Each end of a small motor's rotor needs a bearing for a 2.27 mm shaft at 6,800 rpm, and up to 8,500 rpm at the highest voltage. The seats are drawn steel collars with a 7.6 mm bore; from the inner face of the sheet, 3.5 mm of depth can be used. The collars' mouths are rounded, so at both ends that face is sure to be flat only from 10.6 mm across, and the neighbouring parts leave 11.4 mm free. Inside the motor, a 5 mm thrust washer runs against the bearing, 1.0 mm in front of that face. The two seats are formed in separate pieces of sheet, so their axes may lie askew by about half a degree. The side load is 2.7 N at rated torque and 6 N in a jam. There is no relubrication. Yearly need: 60,000.

Fast, lightly loaded and never oiled again: this is work for oil-filled sintered bronze. At rated torque 2.7/(2.3 x 2.35) = 0.5 MPa at 0.8 m/s gives 0.4 MPa m/s, a moderate duty for it.

The seats may lie askew, so a long bore would pinch the shaft. The 2.3 mm bore therefore runs for only 2.5 mm, 2.35 mm after its chamfer. Behind that it opens to 3 mm. With 0.03 mm of play the shaft may tilt by 0.03/2.35, or 0.7 degrees.

The relief lies where most of the shank is pressed in. The shank is 7.63 mm, 0.03 mm tight, and squeezes the bronze there. A pin sizes the land once more after fitting.

The collar, 11 mm across and 1 mm high, stops the bush on the sheet and gives the thrust washer its face. The thick shank also stores oil.

CAD program (OpenSCAD, mm):

```openscad
// Motor bush. The bore is relieved where the shank is pressed in; a pin sizes the land once more after fitting.

$fn = 96;

PRESS = 0.03;
LEAD_IN = 0.3;
PUNCH_LAND = 0.15;  // the flat in which a pressed chamfer ends

bore = 2.3;
shank = 7.6;
collar = 11;
collar_h = 1;
length = 3.5;

BUSH_LAND = 2.5;  // a short land lets the rotor lie 0.7 degrees askew
BUSH_RELIEF = 3;

// An oil-filled bush: the collar lies under z = 0.
module motor_bush() {
    r = (shank + PRESS) / 2;
    chamfer = LEAD_IN / 2;
    land_top = BUSH_LAND - collar_h;

    rotate_extrude()
        polygon([
            // mouth
            [bore / 2, chamfer - collar_h],
            [bore / 2 + PUNCH_LAND, chamfer - collar_h],
            [bore / 2 + PUNCH_LAND + chamfer, -collar_h],
            // collar
            [collar / 2, -collar_h],
            [collar / 2, 0],
            // shank
            [r, 0],
            [r, length - chamfer],
            [r - chamfer, length],
            // relief
            [BUSH_RELIEF / 2, length],
            [BUSH_RELIEF / 2, land_top],
            [bore / 2, land_top]
        ]);
}

motor_bush();
```
